- Floor of an electrical cabinet at the end of a machine. Its sheet walls stand on top.
- Datum: front right corner; x to the left, y rearward.
- Walls enclose 820 x 590 mm, measured outside.
- The right side rests on the machine's bed: a flat-topped foot tube of the bed reaches 75 mm under the floor, along its whole depth. A panel welded to the cabinet's front right corner is screwed to the bed's end. The left side stands on two M16 levelling feet with lock nuts; they must stand close to the left corners.
- The mains cable enters from below through an M25 x 1.5 gland at x = 600, y = 300.
- Weight of the full cabinet: about 200 kg, half of it on the feet.
- Chips and mist outside; the inside must stay closed.
- 40 a year.

A floor that closes the cabinet and takes two feet can be one flat plate. Folded sheet would need welded nuts for feet and gland; 8 mm S235 holds the threads itself. It is laser cut, tapped and welded to the walls, then painted with them.

The outline is 820 x 590 mm, flush with the walls, with 4 mm corner radii.

The feet stand at x = 770, y = 50 and 540: 50 mm in from the left edge and from front and back. That is most of the cabinet's depth, so it stands steady while the bed holds the other side.

Each foot carries 100 x 9.81 / 2 = 490 N. In 8 mm, an M16 thread has four turns, ample for this, and the lock nut stops it from working loose. The gland's finer thread has five turns. With no other openings, the floor keeps chips out.

The part in FreeCAD (millimetres):

```python
"""Cabinet plinth. The brief's x counts to the left, so it is negative here; z = 0 is the top face, on which the walls stand."""

import FreeCAD as App
import Part
from FreeCAD import Vector

LEVELLER_D = 16
WALL_Y = 1380
PLINTH_T = 8
CABINET_Y = 790
CABINET_W = 820
CABINET_D = WALL_Y - CABINET_Y
CABINET_FEET = [(-770, 50), (-770, 540)]
GLAND_AT = (-600, 300)
GLAND_D = 25


def pierce(plate, points, diameter):
    holes = [Part.makeCylinder(diameter / 2, PLINTH_T + 2, Vector(x, y, -PLINTH_T - 1)) for x, y in points]
    return plate.cut(holes)


def panel(u0, u1, v0, v1, radius):
    plate = Part.makeBox(u1 - u0, v1 - v0, PLINTH_T, Vector(u0, v0, -PLINTH_T))
    corners = [e for e in plate.Edges if e.BoundBox.ZLength > PLINTH_T / 2]
    return plate.makeFillet(radius, corners)


plinth = panel(-CABINET_W, 0, 0, CABINET_D, 4)
plinth = pierce(plinth, CABINET_FEET, LEVELLER_D)
plinth = pierce(plinth, [GLAND_AT], GLAND_D)

result = plinth
Part.show(result)
```
